- Hand-turned ring that locks a 9.3 N instrument to the underside of a drone.
- Datum: top face of the fixed base, z up; angles from the release button.
- Base: 31.6 mm across down to z -2.8, then 38 mm down to z -9. A plate covers its top at z 0.
- A wave washer, 32 to 38 mm, sits on the step at z -2.8. It is 0.8 mm high when fitted and pushes the ring up with 70 N.
- Instrument: three lugs, 13 mm wide, reaching 22 mm from the axis, from z -9 to -11.5. Their undersides are ramped; about 11 mm² of each stays flat. They stand at 60, 180 and 300°.
- Button: radial, at z -5.8. Its 4.5 mm body, which ends 24.5 mm from the axis, must block the ring; pressed by 2.3 mm, it presents a 2.6 mm neck, from 22.2 to 25.3 mm, that lets the ring turn 60° to open, anticlockwise from above.
- Hundreds of changes, in grit and rain.

The ring has to slide under load on the same faces for years. I turn it from 6061-T6 and hard-anodise it, since bare aluminium would gall.

A top flange, bored 31.75 mm, rests on the washer at z -2.0 and clears the cover plate by 0.4 mm. Below, a groove of 45.4 mm gives the lugs room. A lip 2.5 mm thick, with a 38.6 mm bore, carries them from underneath. The washer thus pulls the instrument against the base. The lip bears the washer's 70 N on about 33 mm²: 2.1 MPa. A 3 g landing adds nothing there: its 28 N only relieves the seat on the base.

Three gaps 16 mm wide let the 13 mm lugs in. Locked, the lugs stand midway between gaps.

The button's body stands in a 5.2 mm keyhole. From there a slot 3.5 mm high runs round the ring: it passes the neck but not the body, and its end stops the turn where lugs and gaps line up.

The outside is 50 mm, for a full grip. Wet fingers would slip on a smooth ring, so it has a straight knurl of 0.8 mm pitch: 196 grooves, 0.3 mm deep, with 2 mm of wall left behind them. I cut it before anodising and don't roll it: rolling would raise the ridges beyond 50 mm, and the pressed button's head clears them by only 0.3 mm. The ridges keep flats 0.2 mm wide, as the hard coat would chip on sharp ones.

The part in FreeCAD (millimetres):

```python
"""Coupling ring. The knurled bayonet ring: the instrument's lugs pass three gaps into its groove, and draw it down on its wave washer.
The button fills its keyhole when it is locked, and the slot ends its turn where the lugs are free.
It is drawn halfway through its turn, with the keyhole at 30 degrees; locked, the keyhole stands at 0, on the button."""

import math
import FreeCAD as App
import Part
from FreeCAD import Vector


def sin(degrees):
    return math.sin(math.radians(degrees))


COUPLING_HEIGHT = 9
COUPLING_D = 38
COUPLING_NECK_D = 31.6
COUPLING_NECK = 2.8
RING_D, RING_HEIGHT, RING_GROOVE_D, BAYONET_LUG, BAYONET_WIDTH = 50, 14, 45.4, 2.5, 13
RING_TURN, RING_FLOAT, RING_SPRING, RING_KEYHOLE_D, RING_SLOT = 60, 0.4, 0.8, 5.2, 3.5
RELEASE_Z = -5.8
RELEASE_NECK_D = 2.6
KNURL_PITCH, KNURL_DEPTH = 0.8, 0.3  # cut, not rolled: the ridges stay within RING_D, clear of the pressed button's head
ORIGIN = Vector(0, 0, 0)
UP = Vector(0, 0, 1)


def spun(profile):
    """The profile's (diameter, z) points revolved about the z axis."""
    points = [Vector(d / 2, 0, z) for d, z in profile]
    return Part.Face(Part.makePolygon(points + points[:1])).revolve(ORIGIN, UP, 360)


def polar(shape, count, start):
    """Copies of the shape, evenly spaced about the z axis."""
    return [shape.rotated(ORIGIN, UP, start + k * 360 / count) for k in range(count)]


RING_SHOULDER = RING_SPRING - COUPLING_NECK
RING_OUTSIDE = [(RING_D - 2, -RING_HEIGHT), (RING_D, 1 - RING_HEIGHT), (RING_D, -RING_FLOAT)]
RING_INSIDE = [(COUPLING_D + 1.6, -RING_HEIGHT), (COUPLING_D + 0.6, 0.5 - RING_HEIGHT), (COUPLING_D + 0.6, RING_SHOULDER), (COUPLING_NECK_D + 0.15, RING_SHOULDER), (COUPLING_NECK_D + 0.15, -RING_FLOAT)]
RING_GROOVE = (RING_GROOVE_D, -COUPLING_HEIGHT - BAYONET_LUG, -COUPLING_NECK - 0.2)
SLOT_END = RING_D / 2 * sin(RING_TURN / 2 + math.degrees(RELEASE_NECK_D / RING_D))
SLOT_Z = RELEASE_Z - RING_FLOAT / 2
KNURL_GROOVE = [(-KNURL_DEPTH, 0), (0.05, -KNURL_DEPTH - 0.05), (0.05, KNURL_DEPTH + 0.05)]  # a V of 90 degrees, from the ring's outside inward

# The ring, with its seam in one of the gaps
lock_ring = spun([*RING_OUTSIDE, *reversed(RING_INSIDE)]).rotated(ORIGIN, UP, RING_TURN / 2 + 120)

# Bayonet groove
groove_d, groove_z0, groove_z1 = RING_GROOVE
lock_ring = lock_ring.cut(Part.makeCylinder(groove_d / 2, groove_z1 - groove_z0, Vector(0, 0, groove_z0)))

# Gaps for the lugs
gap_width = BAYONET_WIDTH + 3
gap = Part.makeBox(RING_GROOVE_D / 2 - 0.8 - 12, gap_width, groove_z0 + 0.5 + RING_HEIGHT, Vector(12, -gap_width / 2, -RING_HEIGHT))
gap = gap.makeFillet(2.5, [e for e in gap.Edges if e.BoundBox.ZLength > 1 and e.CenterOfMass.x > 13])
lock_ring = lock_ring.cut(polar(gap, 3, RING_TURN / 2))

# Keyhole, from outside the ring into the groove
outward = App.Rotation(UP, RING_TURN / 2).multVec(Vector(1, 0, 0))
keyhole = Part.makeCylinder(RING_KEYHOLE_D / 2, 4 + 1, outward * (RING_D / 2 + 1) + Vector(0, 0, RELEASE_Z), outward * -1)
lock_ring = lock_ring.cut(keyhole)

# Slot
slot_x = COUPLING_D / 2 - 2
slot = Part.makeBox(RING_D - slot_x, 2 * SLOT_END - 1, RING_SLOT, Vector(slot_x, -SLOT_END, SLOT_Z - RING_SLOT / 2))
slot = slot.makeFillet(1.55, [e for e in slot.Edges if e.BoundBox.XLength > 1])
lock_ring = lock_ring.cut(slot)

# Knurl
points = [Vector(RING_D / 2 + x, y, -RING_HEIGHT) for x, y in KNURL_GROOVE]
knurl = Part.Face(Part.makePolygon(points + points[:1])).extrude(Vector(0, 0, RING_HEIGHT))
lock_ring = lock_ring.cut(polar(knurl, round(math.pi * RING_D / KNURL_PITCH), RING_TURN / 2))

result = lock_ring.removeSplitter()
Part.show(result)
```
